All switchgear of a control cabinet goes on one panel, wired on the bench and then bolted to the cabinet's back. Design the panel. Measure from its middle, y up.

The back has four M6 bolts on a 520 x 610 pattern, put in from outside. The opening is 650 wide and about 900 high, but cable glands need the space below y = -380. Three mounting rails sit at y = 245, 105 and -240, each with two M4 screws 480 apart. Four inverters stand at x = -220, -100, 20 and 140, each with two M4 screws at y = -75 ± 86.5. Add an M5 earth screw near the bottom. The gear weighs about 12 kg. Nobody can reach behind the panel once it's wired. 40 a year.

Nothing behind the panel can be held with a spanner, so every screw of the gear goes into a thread in the plate itself. That sets the thickness: 3.04 mm gives an M4 screw four turns, and the plate carries 12 kg of gear without folded edges.

It is 560 x 640 with 8 mm corners. The bolt pattern then keeps 15 to 20 mm from the edges, and the lower edge at y = -320 leaves the glands free. Four 6.6 mm holes take the M6 bolts. Weld nuts on the rear face catch them, and also hold the plate 5 mm off the cabinet's back, which gives the screw tips room.

The outline is laser cut in S235. The fourteen M4 threads and the M5 earth thread at (120, -305) are drilled and tapped in a jig. I have it zinc plated with the nuts on: unlike paint, zinc lets the earth screw and the gear's feet make contact.

The part in CadQuery (millimetres):

```python
"""Mounting plate."""

import cadquery as cq

SHIM = 3.04
BREAK = 0.3  # on cut edges that a hand meets, where the piece is too large to tumble
CLEAR = {4: 4.5, 5: 5.5, 6: 6.6, 8: 9, 10: 11, 12: 13, 16: 17, 22: 22.5}  # clearance holes
SIDES = (-1, 1)
CHASSIS, CHASSIS_BOLTS, CHASSIS_EARTH = (560, 640), (520, 610), (120, -305)  # the mounting plate and all on it
DIN_BOLTS = 480
DIN_YS = (245, 105, -240)
INVERTER_XS = [120 * k - 220 for k in range(4)]
INVERTER_Y = -75
INVERTER_BOLTS = 173


def pair(pitch, y=0):
    return [(s * pitch / 2, y) for s in SIDES]


DIN_SCREWS = [at for y in DIN_YS for at in pair(DIN_BOLTS, y)]
INVERTER_SCREWS = [(x, INVERTER_Y + s * INVERTER_BOLTS / 2) for x in INVERTER_XS for s in SIDES]

plate = (
    cq.Workplane("XY")
    .rect(*CHASSIS)
    .extrude(-SHIM)
    .edges("|Z")
    .fillet(8)
    .faces("|Z")
    .edges()
    .chamfer(BREAK)
    .faces(">Z")
    .workplane(origin=(0, 0, 0))
    .rarray(*CHASSIS_BOLTS, 2, 2)
    .hole(CLEAR[6])
    .pushPoints(DIN_SCREWS + INVERTER_SCREWS)
    .hole(4)  # M4
    .pushPoints([CHASSIS_EARTH])
    .hole(5)  # M5
)

result = plate
```
